The front axle beam of a 162 kg carrier swings on a lengthwise M12 bolt. This part holds the bolt's front end and hangs from the end of a steel box arm. Measured from the bolt's axis, the arm's end face is 114 mm wide and reaches from 39 to 99 mm up, with a 3 mm lid on top of it. The tray's underside is at 104 mm. Behind the part, a bearing sleeve with a 26 mm head is clamped against it; in front sits the bolt's head. The beam's face swings ±12° only 4 mm behind, and a camera tube begins 71 mm to one side. With the beam against its stop and the brakes on, the bolt pulls down with about 3.1 kN. It works outdoors in mud and rain, and 300 a year are wanted.

A flat plate does this job: the pull lies in its plane, and the 4 mm behind it leaves no room for a flange. I cut it by laser from 4 mm S355 and weld it to the arm's end.

At 120 mm wide it stands 3 mm proud of the arm on each side, a ledge for the weld. Its top is at 102 mm, level with the lid and 2 mm under the tray. The shoulders lie 35 mm above the axis, so the lower weld has a ledge as well.

Below them the sides run straight to a tip of 21 mm radius, concentric with the 12.4 mm hole. That leaves 14.8 mm of steel round the bolt. Bearing pressure is 3100 / (12 × 4) = 65 MPa. Counting only 14.8 mm on each side of the hole, 2 × 14.8 × 4 = 118 mm² carry the pull at 26 MPa.

The model, in OpenSCAD:

```openscad
// Hanger.

$fn = 96;

PIVOT_Z = 184;
CLEAR_12 = 12.4;
TRAY_H = 97;
HEIGHT = 385;
TRAY_Z = HEIGHT - TRAY_H;
GASKET_FITTED = 2;
HULL_TOP = TRAY_Z - GASKET_FITTED;
HANGER_W = 120;
HANGER_T = 4;
HANGER_SHOULDER = 35;
HANGER_TIP_R = 21;
HANGER_SLOPE = 42;
SHOULDER_R = 4;
TOP_R = 2;

tip = -HANGER_TIP_R / sin(HANGER_SLOPE);
half = atan(HANGER_W / 2 / (HANGER_SHOULDER - tip));

module outline() {
    hull() {
        translate([0, tip + HANGER_TIP_R / sin(half)])
            circle(HANGER_TIP_R);
        for (side = [-1, 1]) {
            translate([side * (HANGER_W / 2 - SHOULDER_R), HANGER_SHOULDER + SHOULDER_R * tan(half / 2)])
                circle(SHOULDER_R);
            translate([side * (HANGER_W / 2 - TOP_R), HULL_TOP - PIVOT_Z - TOP_R])
                circle(TOP_R);
        }
    }
}

module hanger() {
    rotate([90, 0, 90])
        linear_extrude(HANGER_T)
            difference() {
                outline();
                circle(d = CLEAR_12);
            }
}

hanger();
```
